Eleven latches on a machine cabinet each need a cam that hooks behind a fixed, painted steel edge and keeps a door or panel shut; at 60 cabinets a year that makes 660. All distances are from the spindle's axis. The spindle ends in an 8 mm square, 2.5 mm long with 1 mm corner radii, standing on a 14 mm round shoulder, and an M5 button screw with a 9.5 mm head goes into its end. Depending on the latch, the edge to be hooked begins at 24, 29 or 30 mm. On some doors a lead-in ramp reaches to 11.7 mm from the axis, and the turned-away cam must pass it as the door opens; behind the edge there is room out to 46 mm. Someone pulling at a panel's corner loads one cam with 150 N, at right angles to its plane. The cabinet stands in a dry clean room.

One flat cam can serve all three edge distances if it reaches far enough. At 40 mm it laps the farthest edge by 10 mm and stays 6 mm inside the 46 mm limit. It is 20 mm wide, so when turned away its side lies 10 mm from the axis and passes the ramp with 1.7 mm to spare.

The thickness is 3 mm because the spindle's square is 2.5 mm long: the screw head then clamps the cam on the shoulder, not the spindle's end. The square hole is 8.2 mm, which slips over the spindle and still leaves the 9.5 mm head a bearing on all four sides.

The weakest section is beside that hole: (20 - 8.2) x 3² / 6 = 17.7 mm³. With 150 N on an edge 30 mm out, the lever to the hole's side is 30 - 4.1 = 25.9 mm and the stress is 3,885 / 17.7 = 219 MPa, under the 235 MPa yield of S235 steel. The margin is small.

Laser cutting makes outline and hole in one pass without a die. Corners of 6 mm radius and tumbled edges slide onto painted steel; zinc plating prevents rust.

The model, in FreeCAD:

```python
"""Latch cam."""

import FreeCAD as App
import Part
from FreeCAD import Vector


def block(x0, x1, y0, y1, z0, z1, r):
    box = Part.makeBox(x1 - x0, y1 - y0, z1 - z0, Vector(x0, y0, z0))
    upright = [e for e in box.Edges if e.BoundBox.ZLength > (z1 - z0) / 2]
    return box.makeFillet(r, upright)


CAM_T = 3
CAM_SQUARE = 8


def make_latch_cam():
    cam = block(-10, 40, -10, 10, 0, CAM_T, r=6)
    half = (CAM_SQUARE + 0.2) / 2
    return cam.cut(block(-half, half, -half, half, 0, CAM_T, r=1))


result = make_latch_cam()
Part.show(result)
```
